We need the front window of a wipe warmer, through which a parent sees how full the translucent tub behind it is. Measure from the middle of the housing's top edge, on its outer face.

The seat is a U, 82 mm wide at the top and 62.5 mm deep, its sides slanting in by 6°, its lower corners 32 mm in radius. It is 1.3 mm deep. A 7 mm ledge runs round the sides and bottom; inside it the 2.5 mm wall is open up to the top edge. Three slots of 5 x 2.4 mm pass through the ledge: one lying flat 59 mm down in the middle, two upright 10 mm down and 36.5 mm to either side.

The housing is white ABS. The outside must be flush and easy to wipe, and nothing may stand inside the wall's inner face, where the tub's rim passes. The closed lid's front edge lies 0.25 mm above the housing's top edge. Over the middle it has a pocket for a gate's vestige, 9 mm wide and reaching 0.7 mm above the top edge. Yearly need: 60,000.

The window must be clear, flush and permanently fixed to ABS. A tinted clear grade of ABS does this: it welds ultrasonically to the housing, with no glue or clips to show.

The rim is 1.3 mm thick and fills the seat's depth, with 0.15 mm of play round its sides and bottom. Behind it the pane thickens to 2 mm, with 0.25 mm of play in the opening, and stays 0.5 mm short of the wall's inner face.

With a flat back, the rim would touch the whole 7 mm ledge at once, and an ultrasonic weld would have no edge at which to start the melt. So a ridge runs round the sides and bottom of the rim's back, 0.4 mm high and 0.8 mm wide at its foot, its middle 1 mm in from the rim's edge and so clear of the slots. It ends 1 mm short of the top edge, to keep melt from running out there under the lid. It melts away in welding, and the rim ends flush.

Three pegs of 4.5 x 1.9 mm enter the slots and keep the window from slipping up out of the seat during welding. They end level with the wall's inner face, so the tub's rim passes. Sideways and downward the rim meets the seat's edge first, after 0.15 mm; upward, where the seat is open, the pegs stop it after 0.25 mm. The weld fixture must press the window down in the seat, so that its top edge doesn't stand up against the lid.

It is injection moulded in polished steel, parted at the weld face and gated in the middle of the top edge, away from the view. The gate's vestige is trimmed to 0.5 mm at most, to fit the lid's pocket.

The part in CadQuery (millimetres):

```python
"""Window."""

import math
import cadquery as cq

PLAY = 0.25
BODY_WALL = 2.5
WINDOW_W, WINDOW_H, WINDOW_R, WINDOW_SLANT = 82, 62.5, 32, 6
LEDGE, REBATE, PANE = 7, 1.3, 2
PEG, PEGS = (5, 2.4), [(0, -59, 0), (-36.5, -10, 90), (36.5, -10, 90)]  # across, down from the housing's top edge, turn
RIDGE_FOOT, RIDGE_TIP, RIDGE_H = 0.8, 0.05, 0.4  # widths and height of the weld ridge
RIDGE_IN, RIDGE_END = 1, 1  # its middle from the rim's edge, its ends from the top edge


def tan(degrees):
    return math.tan(math.radians(degrees))


def window_shape(inset):
    """The U of the window, hanging from the housing's top edge."""
    top, deep = WINDOW_W / 2 - inset, WINDOW_H - inset
    low = top - deep * tan(WINDOW_SLANT)
    return (
        cq.Sketch()
        .polygon([(-top, 0), (-low, -deep), (low, -deep), (top, 0), (-top, 0)])
        .vertices("<Y")
        .fillet(WINDOW_R - inset)
    )


def ridge_block(foot, tip):
    """A block on the rim's back, inset by foot there and by tip at the ridge's tip."""
    levels = ((foot, -REBATE), (tip, -REBATE - RIDGE_H))
    shapes = [window_shape(inset).moved(cq.Location(cq.Vector(0, 0, z))) for inset, z in levels]
    return cq.Workplane("XY").placeSketch(*shapes).loft(ruled=True)


rebate = cq.Workplane("XY").placeSketch(window_shape(0.15)).extrude(-REBATE)
pane = cq.Workplane("XY").placeSketch(window_shape(LEDGE + PLAY)).extrude(-PANE)

peg_shape = (
    cq.Sketch()
    .push([cq.Location((x, y, 0), (0, 0, 1), turn) for x, y, turn in PEGS])
    .rect(PEG[0] - 2 * PLAY, PEG[1] - 2 * PLAY)
)
pegs = cq.Workplane("XY").placeSketch(peg_shape).extrude(-BODY_WALL)

# The ridge starts the ultrasonic weld and melts away in it
middle = 0.15 + RIDGE_IN
ridge = (
    ridge_block(middle - RIDGE_FOOT / 2, middle - RIDGE_TIP / 2)
    .cut(ridge_block(middle + RIDGE_FOOT / 2, middle + RIDGE_TIP / 2))
    .cut(cq.Workplane("XY").box(WINDOW_W, 2 * RIDGE_END, 2 * BODY_WALL))
)

result = rebate.union(pane).union(pegs).union(ridge)
```
